- Loose stop for an axis that turns more than once round: a dog on the turning side pushes it along a groove until a buffer meets the groove's end.
- Datum: swing axis, groove floor at z 0.
- Groove: mid radius 309, 50 deep, 60 wide at the mouth and 57.3 at the floor, greased.
- Dog: on the same radius, 54 wide and ±6° long, underside at z 53; the brim above it is at z 75. At zero it stands opposite the groove's middle.
- The buffer must meet the groove's end at a swing of 186.5° each way, with the block's centre then 21.5° from the groove's middle.
- A bought buffer goes on each end: Ø48 × 50, stud M10 × 18.
- Force at the stop: 9,800 N m / 0.309 m = 32 kN.
- 200 a year, one per robot.

The angles set the length. At the stop the dog is 6.5° past the groove's middle and 6° long on that side, so the block must reach 21.5 − 6.5 − 6 = 9° each way, or 97 mm on the mid radius.

It is a curved piece 54 mm wide, which leaves 1.7 mm a side at the groove's floor and 3 mm at the mouth. At 70 mm high it overlaps the dog by 17 mm and slides 5 mm under the brim. At the stop the dog pushes 36.5 mm above the buffer's centre, and 32 kN × 36.5 mm = 1.2 kN m tips the block up at its near end. The idle buffer there lies 4 mm under the dog, meets it first and is squeezed by 3 to 4 mm, which polyurethane takes; then the block's end meets the brim. That end then presses up with at most 1.2 kN m / 97 mm = 12 kN, which the 16 mm iron brim bears. Once the faces have bedded in, the contact, about 17 × 46 mm, sees 41 MPa, which C45 bears unhardened.

The outline is the same at every height, so the block is flame-cut from plate. The play in the groove accepts a cut edge. C45 this thick is preheated for the cut and cooled slowly, or its edges harden, may crack and spoil the taps. Only the two M10 threads are machined, 25 mm above the floor, where a 48 mm buffer just clears the floor and stays inside the groove.

The part in CadQuery (millimetres):

```python
"""Drag block."""

import math
import cadquery as cq

PITCH = {3: 0.5, 4: 0.7, 5: 0.8, 6: 1, 8: 1.25, 10: 1.5, 12: 1.75, 16: 2, 20: 2.5, 24: 3}
DRAG_R, DRAG_W, DRAG_DEPTH, DRAG_H, DRAG_PLAY = 309, 60, 50, 70, 3
DRAG_HALF = 9
DRAG_BUFFER = (48, 50, 10, 18)  # diameter, length, stud and its length


def polar(r, angle, x=0, y=0):
    return x + r * math.cos(math.radians(angle)), y + r * math.sin(math.radians(angle))


def tapped(d, thread):
    depth, r = thread + 3 * PITCH[d], (d - PITCH[d]) / 2
    tip = depth + r / math.tan(math.radians(140 / 2))
    return (
        cq.Workplane("XZ")
        .polyline([(0, -tip), (r, -depth), (r, -thread), (d / 2, -thread), (d / 2, 0), (0, 0)])
        .close()
        .revolve(360, (0, 0), (0, 1))
    )


def beside(angle, r, aside):
    """The point that lies so far anticlockwise of a radial line, square to it."""
    return polar(aside, angle + 90, *polar(r, angle))


def sector(r, width, half, corner, longer, height):
    """A piece of a ring, `half` degrees to each side of the X axis, whose ends run on straight."""
    outer, inner = r + width / 2, r - width / 2
    return (
        cq.Workplane("XY")
        .moveTo(*polar(outer, -half))
        .threePointArc((outer, 0), polar(outer, half))
        .lineTo(*beside(half, outer, longer))
        .lineTo(*beside(half, inner, longer))
        .lineTo(*polar(inner, half))
        .threePointArc((inner, 0), polar(inner, -half))
        .lineTo(*beside(-half, inner, -longer))
        .lineTo(*beside(-half, outer, -longer))
        .close()
        .extrude(height)
        # the four corners lie beyond the ends of the arcs
        .edges("|Z")
        .filter(lambda e: abs(math.atan2(e.Center().y, e.Center().x)) > math.radians(half + 0.5))
        .fillet(corner)
    )


DRAG_LONGER = DRAG_R * math.radians(1)
DRAG_SEATS = [
    cq.Plane(
        origin=(*beside(side * (DRAG_HALF - 1), DRAG_R - 2, side * DRAG_LONGER), DRAG_DEPTH / 2),
        xDir=(0, 0, 1),
        normal=(*polar(1, side * (DRAG_HALF + 89)), 0),
    )
    for side in (1, -1)
]

block = sector(DRAG_R, DRAG_W - 2 * DRAG_PLAY, DRAG_HALF - 1, 3, DRAG_LONGER, DRAG_H)
stud_hole = tapped(DRAG_BUFFER[2], DRAG_BUFFER[3] + 3).val()
for seat in DRAG_SEATS:
    block = block.cut(cq.Workplane(obj=stud_hole.moved(seat.location)))

result = block
```
